A steady trickle of nitrogen keeps a wafer dryer's bowl above room pressure, and this part brings it through the bowl's wall and meters it to about 25 l/min from a supply of 2.1 to 2.4 bar. It sits on top of the 316L bowl, 292 mm outside with a 3.04 mm wall, over a 12 mm hole 50 mm behind the chamber's front face. A 17 mm wide G1/4 elbow with a 9 mm thread and a sealing ring screws into it from above; the bowl runs at 82 °C, the gas must stay clean, and 300 are wanted a year.

Port, metering hole and locating spigot share one axis, so the part is turned from 19.05 mm bar. It is 316L, to weld to the bowl and stay clean.

- The 11.9 mm spigot drops into the 12 mm hole and places the boss for welding. It is 3.04 mm long, as the wall is thick, so nothing stands into the bowl.
- A 1 mm orifice in the spigot meters the gas: 0.79 mm² × 3.1 bar absolute × about 12 l/min per mm² and bar × 0.85 = 25 l/min, to be tested. No separate jet can be lost or left out.
- A 4 mm drill leads down to it, so the fine hole is only about 2 mm long.
- The G1/4 thread is 11 mm deep for the elbow's 9 mm. With the boss 18 mm high, the tapping drill's point ends 1 mm above the spigot.
- The bar leaves 2.9 mm of wall round the thread and an 18 mm flat top for the elbow's sealing ring.

The part in OpenSCAD (millimetres):

```openscad
// Purge boss.

$fn = 96;

G14 = [13.16, 1.337];  // thread diameter, pitch
POINT = 0.5 / tan(59);  // length of a drill's point, in diameters
BOWL_T = 3.04;
NOZZLE_HOLE = 12;
PURGE_ORIFICE = 1;
PURGE_BOSS_D = 19.05;
PURGE_BOSS_H = 18;
PORT_DEPTH = 11;

r = PURGE_BOSS_D / 2;
spigot = NOZZLE_HOLE / 2 - 0.05;
top = PURGE_BOSS_H;
eps = 0.01;

// The stock drill for a thread.
function core(thread) = round((thread[0] - thread[1]) * 10) / 10;

// A pointed drill going down from z = 0, its depth taken to the shoulder.
module drill(d, depth) {
    rotate_extrude()
        polygon([[0, eps], [d / 2, eps], [d / 2, -depth], [0, -depth - POINT * d]]);
}

module tapped(thread, tap_depth, depth) {
    drill(core(thread), depth);
    translate([0, 0, -tap_depth])
        cylinder(d = thread[0], h = tap_depth + eps);
}

difference() {
    // its orifice meters the purge
    rotate_extrude()
        polygon([
            [PURGE_ORIFICE / 2, -BOWL_T],
            [spigot, -BOWL_T],
            [spigot, 0],
            [r, 0],
            [r, top - 0.5],
            [r - 0.5, top],
            [PURGE_ORIFICE / 2, top]
        ]);

    translate([0, 0, PURGE_BOSS_H]) {
        tapped(G14, PORT_DEPTH, PORT_DEPTH + 2.5);
        drill(4, PURGE_BOSS_H);
    }
}
```
